- Carries a drone's 5.1 kg battery, 100 mm wide and 200 mm long, between two upright walls.
- Datum: the rear face of the front stop frame, at 0, measured aft. The battery stands from 0 to 200.
- The walls' inner faces are 106 mm apart. They are 3 mm thick and have slots for 20 mm tabs centred at 34, 124 and 254.
- The stop frame is 3 mm thick and has a 40 mm slot on the centre line.
- Another cross frame stands on the tray from 274 to 277 and is bonded to it.
- Two 20 mm straps go round battery and tray, centred at 59 and 147.
- Worst load: 190 N down, in a 3.8 g pull-up.
- Dry, -10 to +40 °C. One per aircraft, 150 a year.

190 N over a 106 mm span is a light load for a plate that is held on both sides, so 3 mm plywood is enough, and the laser cuts tabs and openings in one pass.

The tray fills the space between the walls and runs back to 277 mm, so the rear cross frame stands on it. Six side tabs and one front tab, each 3 mm long, lock into the neighbours before the glue sets. Even if the middle pair of side tabs carried the whole battery, each would bear 95 N on 60 mm², or 1.6 MPa.

The battery leaves 3 mm to each wall. Notches 3 mm deep and 22 mm long let the straps run down in that gap and under the tray.

Four slots, 66 x 24 mm, lighten it. Three lie under the battery and leave 128 mm of section at mid-span. With the load spread evenly, the bending stress there is 190 x 106 / 8 / 192 = 13 MPa. This needs the grain of the outer plies to run from wall to wall, so the tray must be laid that way on the sheet. With the grain lengthwise, the 1 mm middle ply would carry the bending alone, at 190 x 106 / 8 / (128 / 6) = 118 MPa, which is about where birch breaks.

The part in build123d (millimetres):

```python
"""Battery tray. y runs aft from the aircraft's nose; the datum, the stop frame's rear face, is at y = 146."""

from build123d import *

PLY = 3
BOX_HALF = 53
BOX_FRONT = 146
TAB = 20
TRAY_TABS = (180, 270, 400)
STRAPS = (205, 293)
BATTERY = (100, 200, 115)
POWER_FRAME_Y = 420
MIN = Align.MIN
MID = Align.CENTER

with BuildPart() as tray:
    with BuildSketch():
        with Locations((0, BOX_FRONT)):
            Rectangle(2 * BOX_HALF, POWER_FRAME_Y + PLY - BOX_FRONT, align=(MID, MIN))
            Rectangle(2 * TAB, 2 * PLY)
        with Locations(*[(0, y) for y in TRAY_TABS]):
            Rectangle(2 * (BOX_HALF + PLY), TAB)
        with Locations(*[(side * BOX_HALF, y) for side in (-1, 1) for y in STRAPS]):
            Rectangle(2 * BOX_HALF - BATTERY[0], 22, mode=Mode.SUBTRACT)
        with Locations((0, 178), (0, 250), (0, 290), (0, 385)):
            SlotOverall(66, 24, mode=Mode.SUBTRACT)
    extrude(amount=PLY)

result = tray.part
```
